This upright carries the motor unit of a tabletop robot exhibit. Heights are from its foot.

- Lower socket: round bore 30.4 mm, floor at 0, mouth at 100.
- An M4 screw enters that socket radially at 40. Its tip ends 10 mm from the axis, and it must stop the post from turning or lifting.
- Upper socket, on the motor unit: bore 30.4 mm, mouth at 114, closed end resting on the post at 190.
- An M6 bolt crosses the upper socket and the post at 147. Seen from above, the M4 screw lies 45° clockwise from one end of this bolt.
- Load: about 11 N of weight, centred within 30 mm of the axis.
- Indoor use, in view of visitors, dark colour.
- 5 a year.

Both sockets are round and 30.4 mm wide, so a standard 30 mm tube fits with 0.4 mm of play. It is sawn to 190 mm. The load hardly matters: 11 N at 30 mm is 330 N mm, well under 1 MPa in this section.

The M4 screw settles the wall. It threads straight into the tube, and a 5 mm wall gives it 5 / 0.7 = 7 turns without an insert or a nut that nobody could reach. The screw's tip then ends level with the bore.

Aluminium 6061-T6 takes that thread and keeps the post light. The M6 bolt gets a 6.6 mm hole through both walls at 147. The M4 hole goes through one wall only, at 40 and 45° round. Both are drilled in a jig, since their angle sets which way the motor unit points. The sawn ends are chamfered 0.3 mm to enter the sockets, and the outside is painted.

CAD program (CadQuery, mm):

```python
"""Post."""

import cadquery as cq

BRANCH_TURN = -45
SOCKET_FLOOR = 8
POST_D = 30
POST_WALL = 5
POST_TOP = 198
POST_PIN_Z = 48
POST_BOLT_Z = 155
DEBURR = 0.3  # sawn tube ends
CLEAR = {1.6: 1.8, 3: 3.4, 4: 4.5, 5: 5.5, 6: 6.6}


post = (
    cq.Workplane("XY")
    .circle(POST_D / 2)
    .extrude(POST_TOP - SOCKET_FLOOR)
    .edges("%CIRCLE")
    .chamfer(DEBURR)
    .faces(">Z")
    .workplane()
    .hole(POST_D - 2 * POST_WALL)
)

bolt_hole = (
    cq.Workplane("YZ", origin=(0, 0, POST_BOLT_Z - SOCKET_FLOOR))
    .circle(CLEAR[6] / 2)
    .extrude(POST_D, both=True)
)
pin_hole = (
    cq.Workplane("YZ", origin=(0, 0, POST_PIN_Z - SOCKET_FLOOR))
    .circle(4 / 2)  # tapped M4
    .extrude(POST_D)
    .rotate((0, 0, 0), (0, 0, 1), BRANCH_TURN)
)

result = post.cut(bolt_hole).cut(pin_hole)
```
